The two rear axles of a model truck are held by V-shaped rods whose open ends meet at one crossmember between the bogie hangers. I'd like you to draw that crossmember; 200 a year.

Its centre is the datum; x across, y forward, z up. The hangers' inner faces are 44 mm apart. Each is held by two M3 screws along x, at y ±3.8, z 0, which reach 6 mm in.

Four rod ends have balls 7 mm wide, centred at x ±13, y ±14, z 0. An M3 screw goes through each ball from outside and reaches 5 mm in. The rod-end eyes are 8.5 mm across. The rods lead away fore and aft, closing in at 16° to the centre line, and swing up and down with the axles.

Each rod pushes or pulls with up to 110 N. Mud and water reach this place.

The hangers want a bar across, and the balls want faces 19 mm apart ahead of it and behind it, so the plan is a cross. I mill it from 6061-T6 plate, 10 mm high, and anodise it.

The bar is 44 mm long and 14 mm wide. That leaves 1.7 mm between the M3 threads and its sides, and 2.5 mm to the rod-end eyes, which are 3 mm thick and stand at 16°. The threads go 8.5 mm in.

The lengthwise arm is 19 mm wide, so each ball sits directly on its face at x ±9.5. One M3 thread runs right through it at each end and serves the screws from both sides. The ball's middle is only 3.5 mm from the face, which keeps the screw's bending to 110 × 3.5 = 385 N mm, or about 290 MPa at its root. A 10.9 screw takes that.

The arm's tips taper over the last millimetres. At the thread's mouth this leaves 0.5 mm of metal toward the tip, the thinnest place of the piece.

The part in build123d (millimetres):

```python
"""Bogie crossmember."""

from math import acos, sin, tan
from build123d import *

RAIL_X = 30
RAIL_W = 8
BALL_W = 7
UPPER_PIVOT = (13, 14, 89)
TIE_SCREWS_Y = (-3.8, 3.8)
ADD = Mode.ADD
CUT = Mode.SUBTRACT
X, Y, Z = Vector(1, 0, 0), Vector(0, 1, 0), Vector(0, 0, 1)
SIDES = (-1, 1)


def face_of(runs):
    """The face inside lines (two points) and arcs (three)."""
    face = Face(Wire([(Edge.make_line if len(run) == 2 else Edge.make_three_point_arc)(*run) for run in runs]))
    return face if face.normal_at().Z > 0 else -face


def outline(corners):
    """A face through the corners, each rounded by its radius."""
    points, ends = [Vector(*c[:2]) for c in corners], []
    for k, (corner, p) in enumerate(zip(corners, points)):
        if len(corner) < 3 or not corner[2]:
            ends.append([p])
            continue
        back, on = (points[k - 1] - p).normalized(), (points[(k + 1) % len(points)] - p).normalized()
        half = acos(back.dot(on)) / 2
        reach, rise = corner[2] / tan(half), corner[2] / sin(half) - corner[2]
        ends.append([p + back * reach, p + (back + on).normalized() * rise, p + on * reach])
    runs = [run for before, here in zip(ends[-1:] + ends, ends) for run in ([before[-1], here[0]], here)]
    return face_of(run for run in runs if (run[0] - run[-1]).length > 1e-6)


def both_sides(half):
    """The corners of a right half, and their mirror images."""
    return [*half, *((-c[0], *c[1:]) for c in reversed(half) if c[0])]


def circles(d, *centres):
    with BuildSketch() as sketch:
        with Locations(*(centres or [(0, 0)])):
            Circle(d / 2)
    return sketch.sketch


def sketch_plane(axis, at):
    return {"x": Plane.YZ.offset(at), "y": Plane.XZ.offset(-at), "z": Plane.XY.offset(at)}[axis]


def pad(axis, a, b, *shapes, mode=ADD):
    """Extrudes the sketches along the axis from a to b."""
    faces = [face for shape in shapes for face in (sketch_plane(axis, a) * (outline(shape) if isinstance(shape, list) else shape)).faces()]
    extrude(faces, amount=abs(b - a), dir={"x": X, "y": Y, "z": Z}[axis] * (1 if b > a else -1), mode=mode)


def pocket(axis, a, b, *shapes):
    pad(axis, a, b, *shapes, mode=CUT)


def holes(axis, a, b, d, *centres):
    pocket(axis, a, b, circles(d, *centres))


x, y, _ = UPPER_PIVOT
face, end = x - BALL_W / 2, RAIL_X - RAIL_W
with BuildPart() as part:
    pad("z", -5, 5, both_sides([(face - 2.5, -y - 3.5), (face, -y - 2), (face, -7, 2), (end, -7), (end, 7), (face, 7, 2), (face, y + 2), (face - 2.5, y + 3.5)]))
    holes("x", -face, face, 3, (-y, 0), (y, 0))
    for s in SIDES:
        holes("x", s * end, s * (end - 8.5), 3, *((k, 0) for k in TIE_SCREWS_Y))

result = part.part
```
